This is the running surface of an oil-free vacuum pump's cylinder, a wearing part. Heights are in mm above the ledges on which it stands.
- Housing: eight ledges at 0, inside a 58 bore that guides the lowest 6. The housing's top face is at 28.
- Valve plate: lies over that face and is screwed down at its corners. A groove 1 deep, from radius 24.95 to 29, takes the sleeve's rim. An O-ring in a deeper groove, from radius 25.75 to 27.85, seals on the rim.
- Plate and sleeve must both be clamped without play.
- Piston: a soft PTFE cup for a 50 bore, sliding between about 5 and 25. It presses sideways with 21 N. The sleeve is pushed over the flat cup and folds its lip.
- Life: 4,000 hours dry, at 1,400 rpm and 16 stroke.
- A fitter changes it from above.
- Quantity: 40,000 a year, plus spares.

In 4,000 hours the cup slides 2 × 0.016 × 1,400 × 60 × 4,000 = 10,800 km without oil. The bore must be hard and smooth, and must carry off the heat of friction. The sleeve is turned from 6061-T6 tube, fine-bored, hard anodised and polished.

It is 29.1 mm long: 28 mm to the housing's top face, 1 mm for the groove and 0.1 mm more. The extra 0.1 mm holds the valve plate off the housing. The screws then press plate, sleeve and ledges together, and neither part can rattle.

The outside is 57.9 mm, 0.1 mm less than its seat, so a fitter can lift the sleeve out by hand. That leaves a wall of almost 4 mm.

All edges have 0.4 mm chamfers. The lower inner one folds the cup's lip without cutting it. The upper ones leave a flat rim from radius 25.4 to 28.55 mm, which covers the whole O-ring groove. Both ends are the same, so the sleeve fits either way up.

The model, in build123d:

```python
"""Sleeve."""

from build123d import *

BORE = 50
LEDGE_DEPTH = 28
SLEEVE_D, SLEEVE_PLAY, SLEEVE_LEAD, RIM_DEPTH = 58, 0.1, 0.4, 1
SLEEVE_NIP = 0.1  # the sleeve holds the valve plate off the deck, so the head screws clamp it
SLEEVE_L = LEDGE_DEPTH + SLEEVE_NIP + RIM_DEPTH


def revolved(points, mode=Mode.ADD, axis=Axis.Z):
    """Revolves an outline of (radius, place on the axis) about z or x."""
    with BuildSketch(Plane.XZ) as outline:
        Polygon(*(points if axis == Axis.Z else [p[::-1] for p in points]), align=None)
    return revolve(outline.sketch, axis, mode=mode)


def ring(inner, outer, low, high, mode=Mode.ADD):
    return revolved([(inner, low), (outer, low), (outer, high), (inner, high)], mode)


inner, outer = BORE / 2, (SLEEVE_D - SLEEVE_PLAY) / 2
with BuildPart() as sleeve:
    ring(inner, outer, 0, SLEEVE_L)
    chamfer(sleeve.edges().filter_by(GeomType.CIRCLE), SLEEVE_LEAD)

result = sleeve.part
```
